- The tail arm of a hexacopter is held by a cast root, screwed to the frame from below. This part ties the root's top to the deck above.
- Datum: the middle of the root's top face; x fore and aft, y to the right.
- The top face leans 8 degrees, falling to the right. It has four M5 threads, square to it, at x ±14 and 26 mm to either side along the face. Their button heads are 9.5 mm across.
- The deck's underside is level, 23.2 mm above the datum. Two M5 screws come down through it at x ±12, y 0.3, and need a thread.
- Load: 150 N upward at the rotor, 474 mm behind the datum, so 71 N m, shared with the frame below.
- The deck goes on last. 3,000 a year.

A level deck over a leaning root calls for a section that changes from side to side but not along its length. That is an extrusion: 6061-T6, sawn to 40 mm, then drilled and tapped in a jig. Milling each one from a block would waste most of it.

The section is an arch. Two feet, 4 mm thick, lie flat on the leaning face, and their 5.5 mm holes are square to it, so the screw heads seat fully. Two walls, 2.4 and 3.5 mm thick, rise to a level top. They stand 19 mm out from the middle, about 2 mm clear of the screw heads at 26 mm, and the feet stay open above for the driver.

The top is 8 mm thick because the deck's M5 screws bite there, with 1.6 diameters of thread. Along the arm the walls are 40 mm long, which makes them stiff in the direction in which the arm's bending pulls.

The part in OpenSCAD (millimetres):

```openscad
/* Tail bridge. Its feet stand on the rolled tail root and its top meets the deck, so that deck and seat take the arm's bending between them.

Drawn where it stands in the aircraft, x pointing aft and z up: the brief's datum lies at (238, 3.2, 550.8). */

$fn = 96;
eps = 0.01;

MID = 528;
HIGH = 551;
TAIL = [287, 0, MID];  // fold station x, y, z
ROLL = -8;  // the tail's root is rolled, so that it folds over the long arms
CLEAR = 5.5;  // clearance holes for M5
ROOT_HALF = 23;
ROOT_ROWS = [-35, -63];
ROOT_SCREWS = [for (u = ROOT_ROWS, v = [-26, 26]) [u, v]];
ROOT_WIDE = 32;
REAR_RIM = HIGH + ROOT_HALF;
BRIDGE_HALF = 20;
BRIDGE_FOOT = 4;
BRIDGE_WALL = 3;
BRIDGE_TOP = 8;

BRIDGE_X = TAIL[0] + (ROOT_ROWS[0] + ROOT_ROWS[1]) / 2;
BRIDGE_Y = 3.5;
BRIDGE_SCREWS = [for (dx = [-12, 12]) [BRIDGE_X + dx, BRIDGE_Y]];

module root_place() {
    translate(TAIL) rotate([ROLL, 0, 0]) children();
}

// The y and z of a point over the tail root's top.
function on_tail_root(v, up) = [
    TAIL[1] + v * cos(ROLL) - (ROOT_HALF + up) * sin(ROLL),
    TAIL[2] + v * sin(ROLL) + (ROOT_HALF + up) * cos(ROLL)
];

// Half of the bridge's section, from its top down the outside, round the foot and up the inside.
function bridge_side(way) =
    let (
        outer = on_tail_root(way * 19, BRIDGE_FOOT),
        inner = on_tail_root(way * (19 - BRIDGE_WALL), 0)
    )
    [
        [outer[0], REAR_RIM],
        outer,
        on_tail_root(way * ROOT_WIDE, BRIDGE_FOOT),
        on_tail_root(way * ROOT_WIDE, 0),
        inner,
        [inner[0], REAR_RIM - BRIDGE_TOP]
    ];

function reversed(points) = [for (i = [len(points) - 1 : -1 : 0]) points[i]];

module bridge_section() {
    polygon(concat(bridge_side(1), reversed(bridge_side(-1))));
}

difference() {
    translate([BRIDGE_X, 0, 0])
        rotate([90, 0, 90])
            linear_extrude(height = 2 * BRIDGE_HALF, center = true)
                bridge_section();

    root_place()
        for (at = ROOT_SCREWS)
            translate([at[0], at[1], ROOT_HALF - 1])
                cylinder(d = CLEAR, h = BRIDGE_FOOT + 2);

    for (at = BRIDGE_SCREWS)
        translate([at[0], at[1], REAR_RIM - BRIDGE_TOP - eps])
            cylinder(d = 5, h = BRIDGE_TOP + 2 * eps);
}
```
